In a mains bench unit this part carries everything and closes front, bottom and back (outer faces y -116, z 10, y 125; mm from the case's centre, z from the bench), and a cover 190 wide inside is screwed to it with M4 on each side at y/z -108.5/102, 117.5/102, -76/19 and 85/19. The front takes, at x/z, two M8 knob controls (±24.5/79.5; eight settings over 300°), an M8 air fitting (69/59.5), rockers 22.2x30.2 (-71/39) and 13x19.2 (69/100.5), and a 12 mm cord bush with 10.8 flats (69/33.5); the back takes a 27.5x32 inlet (-70/39). On the floor, at x/y, go four M4 feet (±76/-91 and 100), a 2.1 kg pump on M4 mounts (-40 and 44/27 and 73) that draws 40 l/min from inside, an M4 resistor (64/15) and a 4 mm earth stud (72/-58); we need 3,000 a year.

Front, floor and back can be one sheet folded into a U, so nothing has to be joined and all of it shares one earth. I take 1 mm DC01 steel, turret punched, folded and powder coated, with the earth spot and the seats of clinch nuts and knob controls masked.

The cover's screws need something to bite on at the sides, so six flanges turn in there, 16 mm deep. One millimetre of sheet holds little more than one turn of M4, so the holes for cover and feet are 5.4 mm, for clinch nuts. Over the flanges the base is 189.6 mm wide, which leaves 0.2 mm a side in the cover for two coats of powder.

The pump's air comes through 16 floor slots of 30 x 3 mm, about 1,400 mm² in all. At 40 l/min that is 0.5 m/s, so they hardly throttle it. They lie ahead of the pump. Eight shallow ticks surround each knob, spread over its 300°.

CAD program (CadQuery, mm):

```python
"""Base."""

import cadquery as cq

CASE_W, CASE_H, COVER_D, VISOR = 192, 127, 255, 11.5
SHEET = 1
FOOT_H = 10
FLANGE = 16
TOP, SIDE = FOOT_H + CASE_H, CASE_W / 2
FLOOR, WALL_TOP = FOOT_H + SHEET, TOP - 2 * SHEET
FRONT, BACK = VISOR - COVER_D / 2, COVER_D / 2 - 2.5
CASE_SCREWS = [(FRONT + 7.5, 102), (BACK - 7.5, 102), (FRONT + 40, 19), (BACK - 40, 19)]  # y, z
CLINCH_HOLE, COVER_PLAY = 5.4, 0.2  # for M4 clinch nuts; room for two coats of powder
BASE_SIDE, CLEAR = SIDE - SHEET - COVER_PLAY, {3: 3.4, 4: 4.5}
FEET = [(x, y) for x in (-76, 76) for y in (FRONT + 25, BACK - 25)]
VENTS_AT, VENT, VENT_PITCH, VENT_COUNT = (0, -45), (30, 3), 8, 16  # air inlet in the floor
KNOB_X = 24.5
KNOB_Z = 79.5
KNOB_TURN = 300
KNOBS = [(-KNOB_X, KNOB_Z), (KNOB_X, KNOB_Z)]
TICKS, TICK_R, TICK = 8, 15.5, (4, 0.8)
POWER_AT, HEATER_AT, AIR_AT, CORD_AT = (-71, 39), (69, 100.5), (69, 59.5), (69, 33.5)
POWER = dict(rim=(32, 25), cut=(30.2, 22.2), depth=17, tilt=8, tab=6.3, tabs=[(0, -5.5), (0, 5.5), (10, -5.5), (10, 5.5)])
HEATER = dict(rim=(21, 15), cut=(19.2, 13), depth=12.5, tilt=10, tab=4.8, tabs=[(-7, 0), (0, 0), (7, 0)])  # supply, load, and the neutral of the lamp, which hangs on the load
BUSH_HOLE = 12
BUSH_FLATS = 10.8
PANEL_HOLE = 8.4
INLET_AT = (-70, 39)
INLET_CUT = (27.5, 32)
PUMP_AT = (2, 50)
PUMP_FEET = (84, 46)
PUMP_SCREWS = [(PUMP_AT[0] + i * PUMP_FEET[0] / 2, PUMP_AT[1] + j * PUMP_FEET[1] / 2) for i in (-1, 1) for j in (-1, 1)]
RESISTOR_AT = (64, 15)
EARTH_AT = (72, -58)
STUD_D = 4


def across(y, at=(0, 0)):
    """The workplane square to y: its x is x, its y is z, and it faces the front."""
    return cq.Workplane("XZ", origin=(at[0], y, at[1]))


def folded(plane, width, depth, length):
    """A channel of sheet, its web on the plane's x axis and open to +y; bends have an inside radius of SHEET."""
    w, t = width / 2, SHEET
    return (
        plane.moveTo(-w, depth)
        .lineTo(-w, 2 * t)
        .tangentArcPoint((-w + 2 * t, 0), relative=False)
        .lineTo(w - 2 * t, 0)
        .tangentArcPoint((w, 2 * t), relative=False)
        .lineTo(w, depth)
        .lineTo(w - t, depth)
        .lineTo(w - t, 2 * t)
        .tangentArcPoint((w - 2 * t, t), relative=False)
        .lineTo(-w + 2 * t, t)
        .tangentArcPoint((-w + t, 2 * t), relative=False)
        .lineTo(-w + t, depth)
        .close()
        .extrude(length)
    )


edge, m = BASE_SIDE - 2 * SHEET, SHEET / 2
base = folded(
    cq.Workplane("YZ", origin=(-edge, (FRONT + BACK) / 2, FOOT_H)),
    BACK - FRONT, WALL_TOP - FOOT_H, 2 * edge,
)

# flanges for the cover's screws
for y, way in ((FRONT, 1), (BACK, -1)):
    plane = cq.Workplane(cq.Plane((0, y, FLOOR + SHEET), (way, 0, 0), (0, 0, 1)))
    base = base.union(folded(plane, 2 * BASE_SIDE, FLANGE, WALL_TOP - FLOOR - SHEET))
base = base.union(
    folded(across(BACK - FLANGE - m, (0, FOOT_H)), 2 * BASE_SIDE, FLANGE, BACK - FRONT - 2 * (FLANGE + m))
)

# holes for the clinch nuts in the flanges
base = base.cut(
    cq.Workplane("YZ").pushPoints(CASE_SCREWS).circle(CLINCH_HOLE / 2).extrude(BASE_SIDE, both=True)
)

# floor
base = base.cut(
    cq.Workplane("XY", origin=(0, 0, FOOT_H))
    .pushPoints(FEET).circle(CLINCH_HOLE / 2)
    .pushPoints(PUMP_SCREWS + [RESISTOR_AT]).circle(CLEAR[4] / 2)
    .pushPoints([EARTH_AT]).circle(STUD_D / 2)
    .extrude(SHEET)
)
base = base.cut(
    cq.Workplane("XY", origin=(*VENTS_AT, FOOT_H))
    .rarray(VENT_PITCH, 1, VENT_COUNT, 1)
    .slot2D(*VENT, 90)
    .extrude(SHEET)
)

# front panel
base = base.cut(
    across(FRONT, CORD_AT)
    .circle(BUSH_HOLE / 2)
    .extrude(-SHEET)
    .intersect(across(FRONT, CORD_AT).box(BUSH_FLATS, BUSH_HOLE, 4 * SHEET))
)
base = base.cut(
    across(FRONT).pushPoints(KNOBS + [AIR_AT]).circle(PANEL_HOLE / 2).extrude(-SHEET)
)
for at, switch in ((POWER_AT, POWER), (HEATER_AT, HEATER)):
    height, width = switch["cut"]
    base = base.cut(across(FRONT, at).rect(width, height).extrude(-SHEET))

# inlet in the back
base = base.cut(across(BACK, INLET_AT).rect(*INLET_CUT).extrude(SHEET))

# ticks around the knobs
for at in KNOBS:
    base = base.cut(
        across(FRONT, at)
        .polarArray(TICK_R, 90 - KNOB_TURN / 2, KNOB_TURN, TICKS)
        .rect(*TICK)
        .extrude(-0.2)
    )

result = base
```
